- Fixed anchor for the quick-release clamp that holds a hand plane's blade. The clamp plate hooks under it and rocks on it, and its height sets the clamping force.
- Datum: the face the blade lies on. A hole square to it is tapped 9/32-24 (7.14 mm, pitch 1.058) from 1.5 to 12.5 mm below it.
- The blade lifts off over the anchor, which stays in place; its slot is 11.5 mm wide.
- The clamp plate's top is 14.2 mm above the datum. Its hole is 15.5 mm across at one end, to drop over the anchor, and 7.8 mm wide at the other, to hold.
- Pull 570 N.
- Users reset the height with a screwdriver; it is in view and near the fingers.
- 20,000 a year.

The blade's slot fixes the head: at 11 mm it passes 11.5 mm, so the blade comes off with the screw left alone. It also drops through the clamp's wide hole and overlaps the 7.8 mm end by 1.6 mm on each side.

The shank is 25 mm long. With 14.2 mm above the face and 1.5 mm in the recess below it, 9.3 mm or nearly nine turns are in the iron, and 1.7 mm stays free below for setting it deeper. Each quarter turn changes the height by 0.26 mm.

570 N on the thread's root, 5.8 mm across, is 21 MPa. Cold-heading steel is ample: the screw is headed and slotted cold, and its thread is rolled.

The head is 3.5 mm high, with a 1.8 mm crown that is smooth to the fingers and a slot 1.8 mm deep. Nickel plating suits a screw in plain view.

The part in CadQuery (millimetres):

```python
"""Lever cap screw, head up. z = 0 is the underside of its head, 14.2 mm above the face the blade lies on."""

import math

import cadquery as cq

CAP_24 = (7.14, 1.058)
CAP_SCREW_L = 25
CAP_SCREW = (CAP_24, CAP_SCREW_L, 11, 3.5, 1.8, 1.2, 1.8)
screw = CAP_SCREW

(d, _), length, head, height, crown, slot, depth = screw

# crown radius, and the point halfway along its arc
crown_r = ((head / 2) ** 2 + crown**2) / (2 * crown)
half = math.asin(head / 2 / crown_r) / 2
crown_mid = (crown_r * math.sin(half), height - crown_r * (1 - math.cos(half)))

result = (
    cq.Workplane("XZ")
    .moveTo(0, height)
    .lineTo(0, -length)
    .lineTo(d / 2 - 0.5, -length)
    .lineTo(d / 2, 0.5 - length)
    .lineTo(d / 2, 0)
    .lineTo(head / 2, 0)
    .lineTo(head / 2, height - crown)
    .threePointArc(crown_mid, (0, height))
    .close()
    .revolve(360, (0, 0, 0), (0, 1, 0))
    .cut(
        cq.Workplane("XY", origin=(0, 0, height - depth))
        .box(head, slot, depth, centered=(True, True, False))
    )
)
```
